Chips and dust would fall into the drive at the centre of a three-jaw gripper if this piece didn't close it. It lies on the body's top face, the datum, where three M2.5 threads with 0.6 mm chamfered mouths sit 10 mm from the axis, midway between the jaws, for countersunk screws with 5 mm heads. The jaws slide beneath it, 0.2 mm below the datum, in slots 12.6 mm wide that lead into the drive; when they are open, their square inner ends stand 12 mm from the axis; their finger faces stand 1.3 mm above the datum and come within 13.3 mm of the axis, and flat fingers must pass over cover and screws alike. It carries no load beyond a knock, works indoors in a machine shop, and is needed 1,500 times a year.

Only 1.3 mm is free under the fingers, so the cover must be thin, stiff and proof against rust. Stainless 304 sheet, 0.91 mm thick, leaves 0.4 mm for the fingers to pass. The outline is a disc with three tabs, which a laser cuts without a tool; the holes are then drilled and countersunk in a jig.

- At 26 mm across, the disc ends 0.3 mm short of the closed jaws' finger faces.
- With the jaws open, a round rim alone doesn't quite close the drive: along the slots' sides, 6.3 mm from their middle, it reaches only 11.4 mm out, which leaves a gap of 0.6 mm at both corners of each jaw's end, and fine chips can fall in. A tab over each slot, cut straight across 13 mm from the axis, therefore covers these corners, and the finger faces keep their 0.3 mm. The slots' broken edges open them to 13 mm at the datum, so the tabs are 14 mm wide and lap it by 0.5 mm at each side.
- A 5 mm countersunk head for M2.5 is 1.25 mm deep, more than the sheet. The holes are therefore 3.8 mm wide with a countersink 0.6 mm deep. The head's cone passes through into the chamfered mouth of the thread, and its top lies flush.
- Between each countersink and the rim 0.5 mm of metal is left, so the jig must place the holes well.

The part in build123d (millimetres):

```python
"""Cover."""

from math import cos, radians, sin
from build123d import *

JAW_ANGLES = (0, 120, 240)
FLAT_ANGLES = (60, 180, 300)
COVER_D, COVER_T, COVER_SCREW_R = 26.0, 0.91, 10.0
TAB_W = 14.0  # over each jaw's slot, which is 13 wide at its broken edges
COVER_HOLE_D = 3.8
COVER_SCREW = (2.5, 6, 5.0, 1.5)
DOWN = (Align.CENTER, Align.CENTER, Align.MAX)


def polar(r, angle, z=0.0):
    return (r * cos(radians(angle)), r * sin(radians(angle)), z)


def around(r, angles, z=0.0):
    """Places on a circle, each with its x pointing outward."""
    return [Pos(polar(r, angle, z)) * Rot(0, 0, angle) for angle in angles]


def hole(d, depth, mouth=0.0):
    """Feature: a hole down from the current places, its mouth chamfered."""
    Cylinder(d / 2, depth, align=DOWN, mode=Mode.SUBTRACT)
    if mouth:
        Cone(d / 2, d / 2 + mouth, mouth, align=DOWN, mode=Mode.SUBTRACT)


with BuildPart() as cover:
    # A disc with a straight-ended tab over each slot, which covers the corners of the open jaws' ends
    with BuildSketch():
        with BuildLine():
            r, half = COVER_D / 2, TAB_W / 2
            root = (r ** 2 - half ** 2) ** 0.5  # where a tab's sides leave the round rim
            for jaw, flat in zip(JAW_ANGLES, FLAT_ANGLES):
                tab = [Vector(x, y, 0).rotate(Axis.Z, jaw) for x, y in ((root, -half), (r, -half), (r, half), (root, half))]
                Polyline(*tab)
                ThreePointArc(tab[-1], polar(r, flat), tab[0].rotate(Axis.Z, 120))
        make_face()
    extrude(amount=COVER_T)
    with Locations(*around(COVER_SCREW_R, FLAT_ANGLES, COVER_T)):
        hole(COVER_HOLE_D, COVER_T, (COVER_SCREW[2] - COVER_HOLE_D) / 2)

result = cover.part
```
